On each side of a mobile robot an emergency stop button has to be easy to hit but must not catch on racks. Design the recess that holds it, 600 a year.

- Cover wall: ABS, 3 mm thick, with a 55 mm round hole.
- Button: needs a 22.3 mm panel hole and is held by a nut behind. Its head is 40 mm across, widest from 20 to 27 mm above its mounting face, and 31 mm high in all. Its body reaches 35 mm behind that face.
- The head may stand no more than 25 mm out from the wall.
- A moving steel guard passes 55 mm behind the wall's outer face.
- People hit the button with the flat of the hand and twist it to release.

The depth is caught between two limits. The button's body needs 35 mm behind its seat and the guard is at 55 mm, so the seat can't go deeper than 20 mm. At less than 6 mm the head would stand out too far. I put it 13 mm in. That leaves 7 mm to the guard, and the head stands 18 mm out. Its widest part is clear of the wall, where fingers can twist it.

I turn the cup from ABS, which bonds well to the ABS wall and needs no mould. The floor is 3 mm thick with the 22.3 mm hole. The inside widens from 46 mm at the floor to 52 mm at the mouth.

A lip 59 mm across lies on the wall's outer face, 2 mm wide all round the hole. A blow on the button presses this lip onto the wall, so the glue doesn't have to hold it. The body is 54.7 mm, a slip fit in the hole.

The part in CadQuery (millimetres):

```python
"""Button cup."""

import cadquery as cq

WALL = 3
GLUE = 0.2
CUP_D = 55
CUP_DEPTH = 14
STOP_HOLE = 22.3

CUP_LIP, CUP_MOUTH, CUP_FLOOR, CUP_PLAY = 59, 52, 46, 0.3

outer, floor = (CUP_D - CUP_PLAY) / 2, 1 - CUP_DEPTH

# The section's corners are (radius, z), revolved about z.
cup = (
    cq.Workplane("XZ")
    .polyline([
        (STOP_HOLE / 2, floor),
        (STOP_HOLE / 2, floor - WALL),
        (outer - 1, floor - WALL),
        (outer, floor - WALL + 1),
        (outer, GLUE),
        (CUP_LIP / 2, GLUE),
        (CUP_LIP / 2, 1),
        (CUP_MOUTH / 2, 1),
        (CUP_FLOOR / 2, floor),
    ])
    .close()
    .revolve(360, (0, 0, 0), (0, 1, 0))
)

result = cup
```
